- Keeps welding current, at under 100 V, from passing out of a torch holder into a robot's wrist, while the joint stays stiff and in place.
- It lies between two flat aluminium faces: the wrist's bracket, 36 mm wide, and the holder, 40 mm wide, of which 34 mm is flat between its rounded corners. They overlap over 35 mm of height. 3 mm below the overlap, the holder juts out 11 mm as a ledge under the bracket's foot.
- Datum: the holder's top edge, on the midline.
- Two M6 screws pass 26 mm below the edge, 9 mm to each side. They are insulated at the bracket.
- Two 6 mm ceramic pins pass 8 mm below the edge, 11 mm to each side, and do the locating.
- Each screw clamps with about 8 kN.
- Spatter and radiant heat from the arc, some 450 mm away.
- Quantity: 300 a year.

The joint must not creep, or the torch tip wanders. That rules out soft plastics. Phenolic laminate is hard, stands the warmth, and comes as flat sheet.

The plate fills the overlap, 36 × 35 mm. On the holder's 34 mm of flat it bears, less the holes, on about 1,050 mm², so 16 kN presses with 15 MPa, far below what laminate bears. I keep it 3 mm thick: thin enough to stay stiff, and thick enough that the two metals lie 3 mm apart at the edge. Spatter can bridge 3 mm, so the edge has to be wiped at service, and the gap between the bracket's foot and the holder's ledge, also 3 mm, has to be cleared.

The screw holes are 6.6 mm, plain clearance. The pin holes are 6.1 mm, because the pins locate bracket and holder, not this plate. It is drilled and milled out of sheet, with 1 mm corner radii; at 300 a year a punch would not pay.

The model, in FreeCAD:

```python
"""Insulating plate, with z = 0 on the holder's face and y up. The origin lies on the midline, 104 above the holder's top edge."""

import FreeCAD as App
import Part
from FreeCAD import Vector

CLEARANCE = {2: 2.4, 3: 3.4, 4: 4.5, 5: 5.5, 6: 6.6, 8: 9, 10: 11, 12: 13}
BRACKET_W = 36
INSULATION, INSULATION_T = (BRACKET_W, 35), 3
HOLDER_Z = (-212, -200, -142, -104)  # levels of the holder, upward: the third is its ledge, the last its top edge
HOLDER_SCREW_Y = 9
HOLDER_SCREW_Z = -130
HOLDER_DOWEL_Y = 11
HOLDER_DOWEL_Z = -112

HOLDER_SCREWS = [(s * HOLDER_SCREW_Y, HOLDER_SCREW_Z) for s in (-1, 1)]
HOLDER_DOWELS = [(s * HOLDER_DOWEL_Y, HOLDER_DOWEL_Z) for s in (-1, 1)]
INSULATION_CUTS = [
    Part.makeCylinder(d / 2, INSULATION_T + 2, Vector(x, y, -1))
    for points, d in ((HOLDER_SCREWS, CLEARANCE[6]), (HOLDER_DOWELS, 6 + 0.1))
    for x, y in points
]

plate = Part.makeBox(*INSULATION, INSULATION_T, Vector(-INSULATION[0] / 2, HOLDER_Z[3] - INSULATION[1], 0))
corners = [e for e in plate.Edges if abs(e.CenterOfMass.z - INSULATION_T / 2) < 1e-6]
plate = plate.makeFillet(1, corners)
plate = plate.cut(INSULATION_CUTS)

result = plate
Part.show(result)
```
